In each arm of a small quadcopter a motor drives the propeller's shaft through one pair of gears. This part holds both in line. Datum: rotor axis, middle of the gears z = 0; mm.

- Motor: can 10 across and 20 long, lower face at z 4, shaft down, axis at x -18. It loses 1.5 W in hover and 2.8 W at full power.
- Gears: 9 and 81 teeth, module 0.4; the large one's hub and washer, 7 across, reach z 2.5 and push up with 1 N.
- Rotor shaft: 3 across, in two bought bushes 5 across and 3 long; the propeller's hub starts at z 23.
- The arm's halves clamp it between z 3 and 4 at (-21.5, ±8), with 1.7 screws. The upper half leaves a hole 7.2 across on the rotor axis.
- Motor and bushes go in by hand press, without glue. The motor already has its pinion on, 4.64 across, which must pass the socket's floor.
- 400,000 a year.

Small teeth tolerate little error in the 18 mm between the axes, so one moulding carries the motor and both bushes. Glass-filled nylon keeps its shape and its grip beside a warm motor better than ABS.

A plate 1 mm thick, clamped at two lobes, joins a motor socket to a bearing tube 6.9 mm across. The socket is 6.5 mm deep and 10.1 mm wide, and grips the can by three ribs only, each 0.5 mm wide, on a circle of 9.91 mm. They crush as the motor goes in, so the can's tolerance matters less.

The bushes sit 16.8 mm apart between centres, in seats 0.05 mm under their size. The lower one stands 0.4 mm out of the plate, so the washer runs on bronze and not on nylon. A rib between tube and socket stiffens the pair. The tube's bore is formed by two pins that meet at the lower bush's shoulder.

The model, in build123d:

```python
"""Motor holder."""

import math
from build123d import *

def oblong(x0, x1, y0, y1, radius=0):
    return [(x0, y0, radius), (x1, y0, radius), (x1, y1, radius), (x0, y1, radius)]


DRAFT = 0.6
SLOPE = math.tan(math.radians(DRAFT))
POD_SCREWS = [(-21.5, 8), (-21.5, -8)]
MODULE = 0.4
PINION_TEETH = 9
GEAR_TEETH = 81
MOTOR_X = -MODULE * (PINION_TEETH + GEAR_TEETH) / 2
MOTOR_D = 10
MOTOR_Z = 4
BUSH_D = 5
BUSH_L = 3
BUSH_ZS = (2.6, 19.4)
HOLDER_Z, HOLDER_TOP, HOLDER_TUBE_D, SOCKET_TOP, MOTOR_GRIP, BUSH_GRIP = 3, 22, 6.9, 10.5, 0.09, 0.05
CRUSH_RIBS, CRUSH_RIB_W, SOCKET_PLAY = 3, 0.5, 0.1      # the socket grips the motor by its ribs alone; the first lies toward the gear
SMALL = 1.7


def shifted(a, b, c, by):
    """Corner b of the run a, b, c, with both its sides moved to the left."""
    u, v = Vector(b[0] - a[0], b[1] - a[1]).normalized(), Vector(c[0] - b[0], c[1] - b[1]).normalized()
    return Vector(b[0], b[1]) + Vector(-u.Y - v.Y, u.X + v.X) * (by / (1 + u.dot(v))), u, v


def outline(corners, z=0.0, inset=0.0):
    """The sketch of an outline at height z, drawn in by inset."""
    runs = []
    for a, b, c in zip(corners[-1:] + corners[:-1], corners, corners[1:] + corners[:1]):
        corner, u, v = shifted(a, b, c, inset)
        corner += Vector(0, 0, z)
        if len(b) < 3 or not b[2]:
            runs.append([corner])
            continue
        turn = math.atan2(u.cross(v).Z, u.dot(v))
        radius, half = max(b[2] - inset * math.copysign(1, turn), 0.3), abs(turn) / 2
        reach = radius * math.tan(half)
        runs.append([corner - u * reach, corner + (v - u).normalized() * radius * (1 / math.cos(half) - 1), corner + v * reach])
    edges = []
    for run, following in zip(runs, runs[1:] + runs[:1]):
        edges += [Edge.make_three_point_arc(*run)] if len(run) == 3 else []
        edges += [Edge.make_line(run[-1], following[0])] if (run[-1] - following[0]).length > 1e-6 else []
    return Face(Wire(edges))


def inner(profile, wall):
    """A profile moved inward by wall; it then starts a little before the rim, so that it opens the shell there."""
    if not wall:
        return profile
    way = math.copysign(1, profile[-1][1] - profile[0][1])
    run = [(i, way * z) for i, z in profile]
    run.append((run[-1][0] + 10, run[-1][1]))
    lean, past = (run[1][0] - run[0][0]) / (run[1][1] - run[0][1]), abs(wall)
    moved = [shifted(a, b, c, -wall)[0] for a, b, c in zip(run, run[1:], run[2:])]
    return [(run[0][0] + wall * math.hypot(1, lean) - past * lean, way * (run[0][1] - past)), *((p.X, way * p.Y) for p in moved)]


def tub(corners, profile, wall=0.0):
    """An outline lofted along a profile; with wall, the room inside it (less than 0: its skin outside)."""
    return Solid.make_loft([outline(corners, z, inset).outer_wire() for inset, z in inner(profile, wall)], ruled=True)


def rib(corners, root, tip):
    """A drafted block that has its outline at the tip and grows toward the root."""
    return tub(corners, [(-SLOPE * abs(tip - root), root), (0, tip)])


def prism(corners, z0, z1):
    return Solid.extrude(outline(corners, z0), (0, 0, z1 - z0))


def turned(profile, at=(0, 0), wall=0.0):
    """A profile of (radius, z) revolved about the upright at a spot; with wall, the room inside it."""
    run = [(-i, z) for i, z in inner([(-r, z) for r, z in profile], wall)]
    section = Face(Wire.make_polygon([(r, 0, z) for r, z in [(0, run[0][1]), *run, (0, run[-1][1])]]))
    return Pos(*at) * Solid.revolve(section, 360, Axis.Z)


def boss(at, d, root, tip):
    """A drafted post or core pin, d across at its tip."""
    return turned([(d / 2 + SLOPE * abs(tip - root), root), (d / 2, tip)], at)


with BuildPart() as holder:
    with BuildSketch(Plane.XY.offset(HOLDER_Z)):
        with Locations((MOTOR_X, 0)):
            Circle(MOTOR_D / 2 + 1.2)
        with Locations((MOTOR_X / 2, 0)):
            Rectangle(-MOTOR_X, 6)
        Circle(HOLDER_TUBE_D / 2 + 0.6)
        for x, y in POD_SCREWS:
            with Locations(((x + MOTOR_X) / 2, y / 2)):
                SlotCenterToCenter(math.hypot(x - MOTOR_X, y), 4.6, rotation=math.degrees(math.atan2(y, x - MOTOR_X)))
        with Locations(*POD_SCREWS):
            Circle(SMALL / 2 + 0.1, mode=Mode.SUBTRACT)
    extrude(amount=MOTOR_Z - HOLDER_Z)
    add([boss((MOTOR_X, 0), MOTOR_D + 1.8, MOTOR_Z - 0.5, SOCKET_TOP), boss((0, 0), HOLDER_TUBE_D, MOTOR_Z - 0.5, HOLDER_TOP),
         rib(oblong(MOTOR_X + MOTOR_D / 2 + 0.4, -3, -0.45, 0.45), MOTOR_Z - 0.5, SOCKET_TOP - 0.5)])
    r, seat = (MOTOR_D - MOTOR_GRIP) / 2, (BUSH_D - BUSH_GRIP) / 2
    add(turned([(2.7, HOLDER_Z - 1), (2.7, MOTOR_Z), (r, MOTOR_Z), (r, SOCKET_TOP - 2), (r + 0.04, SOCKET_TOP - 0.5), (r + 0.4, SOCKET_TOP + 0.1)], (MOTOR_X, 0)), mode=Mode.SUBTRACT)
    ribs = [Location((MOTOR_X, 0, 0), 360 * k / CRUSH_RIBS) * prism(oblong(r - 1, r + 1, -CRUSH_RIB_W / 2, CRUSH_RIB_W / 2), HOLDER_Z, SOCKET_TOP + 1) for k in range(CRUSH_RIBS)]
    add(boss((MOTOR_X, 0), MOTOR_D + SOCKET_PLAY, SOCKET_TOP, MOTOR_Z) - ribs, mode=Mode.SUBTRACT)
    low, high = BUSH_ZS[0] + BUSH_L, BUSH_ZS[1]
    add(turned([(seat + 0.35, HOLDER_Z - 0.1), (seat, HOLDER_Z + 0.3), (seat, low), (1.9, low), (2.05, high), (seat, high), (seat, HOLDER_TOP - 0.3), (seat + 0.3, HOLDER_TOP + 0.1)]), mode=Mode.SUBTRACT)

result = holder.part
```
